- This is the front half of a spring cylinder that helps to lift a robot's arm. It swings in two bearings and holds the fixed end of the springs.
- Datum: the swing axis where it crosses the cylinder's axis; z runs to the rear.
- Bearings: bore 50, 35 wide, centred 215 to each side. Within 75 mm of the swing axis their holders leave 370 between them.
- Outer spring: 324 outside, wire 40, ends at z −482. Inner spring: 236 outside, wire 30, ends at z −478.
- Rod guide tube: 80 outside, put in from the front. Its 112 mm flange seats at z −544, with four M6 on a 97 mm circle.
- Rear housing: meets at z 150 with a spigot of 343.8, 5 long, and twelve M12 on a 390 mm circle: three, 8° apart, at the top, the bottom and each side.
- Cable bracket: two M8 at z −160 and −100, on a face 196 above the axis.
- Spring force 42 to 86 kN, at every arm stroke. Air must get in and out.
- 400 a year, hosed down.

The springs push on the floor at the front, and the two trunnions hold against them, 43 kN each. A sand casting in ductile iron makes floor, barrel and trunnions in one piece, with no weld in that path.

The trunnions are 50 across in the bearings and 60 behind them. At the foot of the 60 the stress is 43 kN × 33 mm over 21,200 mm³, or 67 MPa.

The bore is 332, which leaves 4 mm round the outer spring. The wall grows from about 10 at the front to 14 just short of the joint's thicker rim, because the outside tapers. Even 10 mm carries 86 kN at 8 MPa.

The floor is 22 thick. A step of 240 centres the outer spring and carries the inner one, and a pilot of 172 centres that. Four 9 mm vents go through the pilot.

The barrel lies nearly level, and the vents reach only 61 below the axis where the bore reaches 166, so with the vents alone water from the hose can stand about 100 mm deep round the springs, which then rust and can break. A 10 mm drain hole therefore goes through the barrel's underside at z −465. That empties it only while the front end is the lower. With the arm 30 to 150° forward of upright the rear end is lower, by up to 5°, and about 80 mm could still stand there, so the rear housing's designer is asked for such a hole too, at z 500.

Four lugs at the joint take twelve M12. Apart from the screw holes, vents and drain hole, only the ends, the guide tube's bore and the trunnions are machined.

The model, in CadQuery:

```python
"""Balancer front housing. The swing axis is y, and up is -x."""

import math
import cadquery as cq

STOCK = 3
LEAD_IN = 1
SNUG = 0.02
PITCH = {6: 1, 8: 1.25, 12: 1.75}
DRILL_POINT = 140
PILOT_DEPTH = 5
EAR_BEARING = (50, 75, 35)
POST_T = 60
BALANCER_Y = 228
BALANCER_HALF = 182
EAR_Y = (BALANCER_Y - BALANCER_HALF - 3 - POST_T / 2, BALANCER_Y + BALANCER_HALF + 3 + POST_T / 2)
TRUNNION_END = EAR_Y[1] - BALANCER_Y + EAR_BEARING[2] / 2
BALANCER_JOINT = 150
BALANCER_NOSE = -548
SPRING_FLOOR = -482
BALANCER_D, BALANCER_BORE, BALANCER_PILOT, BALANCER_LUG = 356, 332, 344, 210
FRONT_SKIN = [(0, BALANCER_NOSE), (62, BALANCER_NOSE, 8), (66, -508, 10), (176, -504, 36), (BALANCER_D / 2 + 2, 100, 10), (190, 112, 6), (190, BALANCER_JOINT + STOCK), (0, BALANCER_JOINT + STOCK)]
GUIDE_TUBE_D = 80
GUIDE_TUBE_FLANGE = (112, 10, 4)
SPRING_STEP = (240, 4)
SPRING_PILOT = (172, 18)
CLIP_Z = -130
CLIP_TOP = 196
SHEET_T = 3


def polar(radius, angle):
    return (radius * math.cos(math.radians(angle)), radius * math.sin(math.radians(angle)))


def outline(workplane, points):
    """A polygon of corners (u, v) or (u, v, radius); a negative radius is a chamfer. The first corner is sharp."""
    path = workplane.moveTo(*points[0][:2])
    for before, here, after in zip(points, points[1:], points[2:] + points[:1]):
        p, radius = cq.Vector(*here[:2]), here[2] if len(here) > 2 else 0
        a, b = (cq.Vector(*before[:2]) - p).normalized(), (cq.Vector(*after[:2]) - p).normalized()
        if radius > 0:
            half = a.getAngle(b) / 2
            start, end = p + a * (radius / math.tan(half)), p + b * (radius / math.tan(half))
            middle = p + (a + b).normalized() * (radius * (1 / math.sin(half) - 1))
            path = path.lineTo(start.x, start.y).threePointArc((middle.x, middle.y), (end.x, end.y))
        elif radius < 0:
            start, end = p - a * radius, p - b * radius
            path = path.lineTo(start.x, start.y).lineTo(end.x, end.y)
        else:
            path = path.lineTo(p.x, p.y)
    return path.close()


def turned(plane, profile):
    """A profile of (radius, level) corners revolved about the plane's upright axis."""
    return outline(cq.Workplane(plane), profile).revolve(360, (0, 0, 0), (0, 1, 0))


def boss(foot, top, d, edge=0):
    """A cast boss along y with draft and a chamfered rim."""
    return turned("XY", [(0, foot), (d / 2 + (top - foot) / 20, foot), (d / 2, top, edge), (0, top)])


def tapped(mouths, d, length, grip):
    """Blind tapped holes for screws, drilled three pitches deeper than the thread."""
    depth = math.ceil(length - grip + 2 * PITCH[d])
    core = round((d - PITCH[d]) * 20) / 20 / 2
    drill_depth = depth + 3 * PITCH[d]
    point = core / math.tan(math.radians(DRILL_POINT / 2))
    hole = turned("XZ", [(0, STOCK), (d / 2, STOCK), (d / 2, -depth), (core, -depth), (core, -drill_depth), (0, -drill_depth - point)]).val()
    return mouths.eachpoint(lambda at: hole.moved(at), True)


# The casting
housing = turned("XZ", FRONT_SKIN)

lug = (
    outline(cq.Workplane("XY", origin=(0, 0, 112)), [(150, -112), (BALANCER_LUG, -40, 14), (BALANCER_LUG, 40, 14), (150, 112)])
    .extrude(BALANCER_JOINT + STOCK - 112)
    .faces("<Z").edges().fillet(6)
)
for angle in (0, 90, 180, 270):
    housing = housing.union(lug.rotate((0, 0, 0), (0, 0, 1), angle))

trunnion = boss(140, BALANCER_HALF + STOCK, 110, edge=-3).union(
    boss(170, TRUNNION_END + STOCK, EAR_BEARING[0] + 10 + 2 * STOCK)
)
housing = housing.union(trunnion).union(trunnion.mirror("XZ"))

clip_pad = (
    cq.Workplane("YZ", origin=(-160, 0, CLIP_Z))
    .slot2D(60 + 32, 32, 90)
    .extrude(160 - CLIP_TOP)
    .faces("<X").edges().fillet(3)
)
housing = housing.union(clip_pad)

# The inner spring's pilot and the outer spring's step, from the axis outward, then the bore
pilot, step = SPRING_FLOOR + SPRING_PILOT[1], SPRING_FLOOR + SPRING_STEP[1]
cavity = turned("XZ", [
    (0, pilot),
    (SPRING_PILOT[0] / 2 - 1, pilot, -2),
    (SPRING_PILOT[0] / 2, step),
    (SPRING_STEP[0] / 2 - 1, step, -2),
    (SPRING_STEP[0] / 2, SPRING_FLOOR),
    (BALANCER_BORE / 2 - 0.5, SPRING_FLOOR, -2),
    (BALANCER_BORE / 2, BALANCER_JOINT + 2 * STOCK),
    (0, BALANCER_JOINT + 2 * STOCK),
])
core_hole = cq.Workplane("XY", origin=(0, 0, BALANCER_NOSE - 1)).circle(GUIDE_TUBE_D / 2 - STOCK).extrude(1 - BALANCER_NOSE)
housing = housing.cut(cavity).cut(core_hole)

# Vents and drain hole
vent_mouth = FRONT_SKIN[2][1] - STOCK
vents = (
    cq.Workplane("XY", origin=(0, 0, vent_mouth))
    .polarArray(160 / 2, 45, 360, 4)
    .circle(9 / 2)
    .extrude(pilot + 1 - vent_mouth)
)
drain_hole = (
    cq.Workplane("YZ", origin=(BALANCER_D / 2 + STOCK, 0, -465))
    .circle(10 / 2)
    .extrude(-((BALANCER_D - BALANCER_BORE) / 2 + 2 * STOCK))
)
housing = housing.cut(vents).cut(drain_hole)

# Joint face, pilot and joint screws
joint = cq.Workplane("XY", origin=(0, 0, BALANCER_JOINT))
joint_face = joint.rect(2 * BALANCER_LUG + 4, 2 * BALANCER_LUG + 4).extrude(STOCK + 1)
joint_pilot = turned("XZ", [
    (0, BALANCER_JOINT - PILOT_DEPTH - 1),
    (BALANCER_PILOT / 2, BALANCER_JOINT - PILOT_DEPTH - 1),
    (BALANCER_PILOT / 2, BALANCER_JOINT - LEAD_IN),
    (BALANCER_PILOT / 2 + LEAD_IN, BALANCER_JOINT),
    (0, BALANCER_JOINT),
])
joint_spots = [polar(390 / 2, middle + offset) for middle in (0, 90, 180, 270) for offset in (-8, 0, 8)]
housing = housing.cut(joint_face).cut(joint_pilot).cut(tapped(joint.pushPoints(joint_spots), 12, 45, 28))

# Face, bore and screws for the guide tube
tube_face = BALANCER_NOSE + GUIDE_TUBE_FLANGE[2]
nose = cq.Workplane("YX", origin=(0, 0, tube_face))
tube_recess = nose.circle(GUIDE_TUBE_FLANGE[0] / 2 + 1).extrude(GUIDE_TUBE_FLANGE[2] + STOCK)
tube_bore = turned("XZ", [
    (0, tube_face),
    (GUIDE_TUBE_D / 2 + LEAD_IN, tube_face),
    (GUIDE_TUBE_D / 2, tube_face + LEAD_IN),
    (GUIDE_TUBE_D / 2, pilot + 1),
    (0, pilot + 1),
])
housing = (
    housing.cut(tube_recess)
    .cut(tube_bore)
    .cut(tapped(nose.polarArray(97 / 2, 45, 360, 4), 6, 20, GUIDE_TUBE_FLANGE[1]))
)

# Trunnions with their shoulders and ends
trunnion_r, shoulder_r = (EAR_BEARING[0] + SNUG) / 2, (EAR_BEARING[0] + 10) / 2
trunnion_cut = turned("XY", [
    (0, TRUNNION_END),
    (trunnion_r, TRUNNION_END),
    (trunnion_r, TRUNNION_END - EAR_BEARING[2]),
    (shoulder_r, TRUNNION_END - EAR_BEARING[2]),
    (shoulder_r, BALANCER_HALF),
    (116 / 2, BALANCER_HALF),
    (116 / 2, TRUNNION_END + STOCK + 1),
    (0, TRUNNION_END + STOCK + 1),
])
housing = housing.cut(trunnion_cut).cut(trunnion_cut.mirror("XZ"))

# Bracket screws
clip = cq.Workplane("ZY", origin=(-CLIP_TOP, 0, CLIP_Z)).pushPoints([(-30, 0), (30, 0)])
housing = housing.cut(tapped(clip, 8, 16, SHEET_T))

result = housing
```
